Between elbow and wrist of a painting robot, 200 a year, a beam must carry about 25 kg of wrist and load, enclose three turning shafts of 20 mm, and lead a bundle of paint hoses from its side into the wrist's centre. With x along its centreline from the elbow's axis, it bolts to a plate at x = 204.7 (six M8 at z ±95 and y −16, 40, 88; 8 mm dowels at z ±95, y 12) and holds a 170 mm wrist at x = 884 (four M6 on 155 mm, two 5 mm dowels on 154 mm); the shafts run at y 68.8, z 0 and y 7.3, z ±52, in 25 mm sleeves at the wrist and with 40 mm clamp couplings at x 207 to 261 that a key must reach. Valves and a hose guard are screwed to the −y side with M5, and the elbow drives it with up to 1,200 Nm.

The shafts lie to one side of the centreline, which leaves the other side free for hoses. So the section is a D: a closed shell round the shafts with a flat at y = −30. I sand cast it in A356 round a core, treat it to T6 and mill both ends.

In the flat a trough 56 mm wide begins at x = 608 and deepens until it opens into a 54 mm hole at the wrist's centre. Its wall stays 9 mm clear of the two side shafts.

The shell tapers from 172 to 142 mm in height. With 5 mm walls, 1,200 Nm gives roughly 10 MPa near the root. The flat is 8 mm thick to hold the M5 threads.

Root and tip flanges are 12 and 14 mm. The second root dowel enters a slot, so the pair can't bind. Three plugged holes in the flat, at x = 253, let a key reach the couplings' clamp screws, 14.5 mm off each shaft's axis. The couplings are alike, so each turns its screw's head to the flat on the −z side of its shaft, and the holes lie at z 37.5, −14.5 and −66.5. If the last mirrored the first, at z −37.5, it would miss the head by 29 mm, and after half a turn of the shaft it would meet the screw's far end.

The model, in CadQuery:

```python
"""Forearm."""

import math
import cadquery as cq


def sin(degrees):
    return math.sin(math.radians(degrees))


def cos(degrees):
    return math.cos(math.radians(degrees))


def tan(degrees):
    return math.tan(math.radians(degrees))


def polar(radius, degrees):
    return radius * cos(degrees), radius * sin(degrees)


def circle(pcd, angles):
    return [polar(pcd / 2, a) for a in angles]


def spaced(count, start=0.0):
    return [start + k * 360 / count for k in range(count)]


DRAFT = 1.3
PITCH = {3: 0.5, 4: 0.7, 5: 0.8, 6: 1, 8: 1.25, 10: 1.5, 12: 1.75, 16: 2}
CLEAR = {3: 3.4, 4: 4.5, 5: 5.5, 6: 6.6, 8: 9, 10: 11, 12: 13.5, 16: 17.5, 20: 22}
TAPER_PLUG = (8, 1, 8)
DOWEL_SLOT = 2  # a slot that takes the second dowel of a pair is this much longer than wide
ELBOW_FRONT = 192
FITTING_PLATE = (208, 232, 12.7)
ROOT_BOLTS = [(z, y) for z in (-95, 95) for y in (-16, 40, 88)]
ROOT_DOWELS, ROOT_DOWEL = [(-95, 12), (95, 12)], (8, 12)  # through forearm, fitting plate and elbow
ROOT_X, ROOT_T, TIP_X, TIP_T, FOREARM_WALL, FOREARM_FLAT = ELBOW_FRONT + FITTING_PLATE[2], 12, 884, 14, 5, -30
FOREARM_ROWS = [(210, 86, -36, 108, 5, 3.4), (320, 79, -36, 102, 5, 3.2), (560, 74, -36, 92, 5, 2.9), (876, 71, -36, 86, 5, 2.6)]
TROUGH_X = 600
TROUGH_HALF = 28
VALVE_PLATE_BOLTS, GUARD_BOLTS = [(350, -50), (350, 50), (668, -52), (668, 52)], [(x, z) for x in (738, 834) for z in (-48, 48)]
WRIST_X = 1022
COLLAR_D = 170
COLLAR_BOLTS = circle(155, spaced(4, 45))
COLLAR_DOWELS = circle(154, (0, 180))
WRIST_MODULE = 1.25
WRIST_PINIONS = {4: 17, 5: 17, 6: 23}
WRIST_TEETH = {4: 93, 5: 67, 6: 61}
SHAFT_ANGLES = {4: 90, 5: 172, 6: 8}
SHAFT_AT = {n: polar(WRIST_MODULE * (WRIST_TEETH[n] + WRIST_PINIONS[n]) / 2, a) for n, a in SHAFT_ANGLES.items()}
COUPLING = (40, 54)
COUPLING_Z = 15
COUPLING_SCREWS = (14.5, 8)
QUILL_D = 25
QUILL_BACK = -168


def ahead(x=0.0):
    """A workplane across the arm at x, facing the wrist; its own x points toward -z."""
    return cq.Workplane(cq.Plane(origin=(x, 0, 0), xDir=(0, 0, -1), normal=(1, 0, 0)))


def disc(d, x0, x1, points=((0, 0),)):
    return ahead(x0).pushPoints(list(points)).circle(d / 2).extrude(x1 - x0)


def flat_holes(points, d, depth):
    """Holes into the forearm's flat side."""
    return cq.Workplane("XZ", origin=(0, FOREARM_FLAT, 0)).pushPoints(points).circle(d / 2).extrude(-depth)


def block(x0, x1, y0, y1, z0, z1):
    return cq.Workplane("XY").box(x1 - x0, y1 - y0, z1 - z0, centered=False).translate((x0, y0, z0))


def rounded(length, width, radius, center=(0, 0, 0)):
    return cq.Sketch().rect(length, width).vertices().fillet(radius).moved(cq.Location(cq.Vector(*center)))


def section(place, half, near, far, near_n, far_n, draft=0.0):
    """The outline across z: from near to far in y, widest at y = 0 and drafted from there. Fullness 2 is an ellipse, 6 nearly square."""
    edges = []
    for reach, power in ((far, far_n), (near, near_n)):
        turns = [k * math.pi / 400 for k in range(401)]
        fine = [cq.Vector(half * math.copysign(abs(math.cos(t)) ** (2 / power), math.cos(t)), reach * abs(math.sin(t)) ** (2 / power) * (0 < k < 400), place) for k, t in enumerate(turns)]
        fine = [cq.Vector(p.x * (1 - abs(p.y) * tan(draft) / half), p.y, p.z) for p in fine]
        way = [0.0]
        for a, b in zip(fine, fine[1:]):
            way.append(way[-1] + (b - a).Length)
        stops = [way[-1] * k / 16 for k in range(1, 16)]
        spots = [(sum(w <= s for w in way) - 1, s) for s in stops]
        points = [fine[0], *(fine[i] + (fine[i + 1] - fine[i]) * ((s - way[i]) / (way[i + 1] - way[i])) for i, s in spots), fine[-1]]
        ends = [cq.Vector(-tan(draft), math.copysign(1, side * reach), 0) * (way[-1] / 16) for side in (1, -1)]
        edges.append(cq.Edge.makeSpline(points, tangents=ends, parameters=list(range(17)), scale=False))
    return cq.Wire.assembleEdges(edges)


def even(rows, count):
    """Rows at even steps, on curves that pass through the given ones and never overshoot them."""
    steps = [math.hypot(b[0] - a[0], max(abs(v - u) for u, v in zip(a[1:4], b[1:4]))) for a, b in zip(rows, rows[1:])]
    rates = [[(v - u) / h for u, v in zip(a, b)] for a, b, h in zip(rows, rows[1:], steps)]
    slopes = [rates[0], *([2 * p * q / (p + q) if p * q > 0 else 0 for p, q in zip(a, b)] for a, b in zip(rates, rates[1:])), rates[-1]]
    out = []
    for i in range(count):
        s, k = i * sum(steps) / (count - 1), 0
        while k < len(steps) - 1 and s > steps[k]:
            s, k = s - steps[k], k + 1
        t, h = s / steps[k], steps[k]
        out.append([(1 + 2 * t) * (1 - t) ** 2 * a + t * (1 - t) ** 2 * h * p + t * t * (3 - 2 * t) * b + t * t * (t - 1) * h * q for a, b, p, q in zip(rows[k], rows[k + 1], slopes[k], slopes[k + 1])])
    return out


def skin(rows, wall=0.0, count=12, draft=DRAFT):
    """A smooth body along x through rows; with a wall, the room inside it."""
    pairs = [(rows[max(k - 1, 0)], rows[min(k + 1, len(rows) - 1)]) for k in range(len(rows))]
    leans = [math.atan2(b[1] - a[1], b[0] - a[0]) for a, b in pairs]
    inner = [(r[0] + wall * math.sin(t), r[1] - wall * math.cos(t), r[2] + wall, r[3] - wall * (1 + abs(math.sin(t)) / 4), *r[4:]) for r, t in zip(rows, leans)]
    body = cq.Solid.makeLoft([section(*r, draft) for r in even(inner, count)])
    return cq.Workplane(obj=body).rotate((0, 0, 0), (0, 1, 0), 90)


def trough(grow=0.0):
    """The hose trough in the forearm's flat side, which deepens toward the wrist's bore."""
    half = TROUGH_HALF + grow
    ends = [(TROUGH_X - 5 * grow, FOREARM_FLAT - 2), (TIP_X - TIP_T - 20, TROUGH_HALF + grow), (TIP_X - TIP_T, TROUGH_HALF + grow)]
    return ahead().placeSketch(*[rounded(2 * half, 160, half - 1, (0, deep - 80, x)) for x, deep in ends]).loft(ruled=True)


forearm_body = (
    skin(FOREARM_ROWS)
    .cut(block(0, 1000, -100, FOREARM_FLAT, -100, 100))
    .cut(trough())
    .union(ahead(ROOT_X).placeSketch(rounded(FITTING_PLATE[0], 144, 14, (0, FOREARM_FLAT + 72, 0))).extrude(ROOT_T))
    .union(disc(COLLAR_D, TIP_X - TIP_T, TIP_X))
)

forearm_room = (
    skin([(ROOT_X - 4, *FOREARM_ROWS[0][1:]), *FOREARM_ROWS[1:]], FOREARM_WALL)
    .intersect(block(0, TIP_X - TIP_T, FOREARM_FLAT + 8, 200, -100, 100))
    .cut(trough(FOREARM_WALL))
)

KEY_HOLES = [(ELBOW_FRONT + COUPLING_Z + COUPLING[1] - COUPLING_SCREWS[1], -COUPLING_SCREWS[0] - x) for x, _ in SHAFT_AT.values()]  # for a key to the couplings' screws, whose heads all face the flat on the -z side of their shafts

# a hole for the first dowel, and for the second a slot that points at it
dowel_hole = disc(ROOT_DOWEL[0], ROOT_X, ROOT_X + ROOT_T, ROOT_DOWELS[:1])
dowel_slot = (
    ahead(ROOT_X)
    .placeSketch(rounded(ROOT_DOWEL[0] + DOWEL_SLOT, ROOT_DOWEL[0], ROOT_DOWEL[0] / 2 - 0.01, (*ROOT_DOWELS[1], 0)))
    .extrude(ROOT_T)
)

result = (
    forearm_body.cut(forearm_room)
    .cut(disc(CLEAR[8], ROOT_X, ROOT_X + ROOT_T, ROOT_BOLTS))
    .cut(disc(2 * TROUGH_HALF - 2, TIP_X - TIP_T, TIP_X))
    .cut(dowel_hole)
    .cut(dowel_slot)
    .cut(disc(QUILL_D + 1, WRIST_X + QUILL_BACK - 3, TIP_X, SHAFT_AT.values()))
    .cut(flat_holes(KEY_HOLES, TAPER_PLUG[0], 9))
    # blind threads, drilled three pitches deeper
    .cut(disc(6, TIP_X - 11, TIP_X, COLLAR_BOLTS[:2]))
    .cut(disc(6 - PITCH[6], TIP_X - 11 - 3 * PITCH[6], TIP_X, COLLAR_BOLTS[:2]))
    .cut(disc(6, TIP_X - TIP_T, TIP_X, COLLAR_BOLTS[2:]))
    .cut(disc(5, TIP_X - 9, TIP_X, COLLAR_DOWELS))
    .cut(flat_holes(VALVE_PLATE_BOLTS + GUARD_BOLTS, 5, 9))
)
```
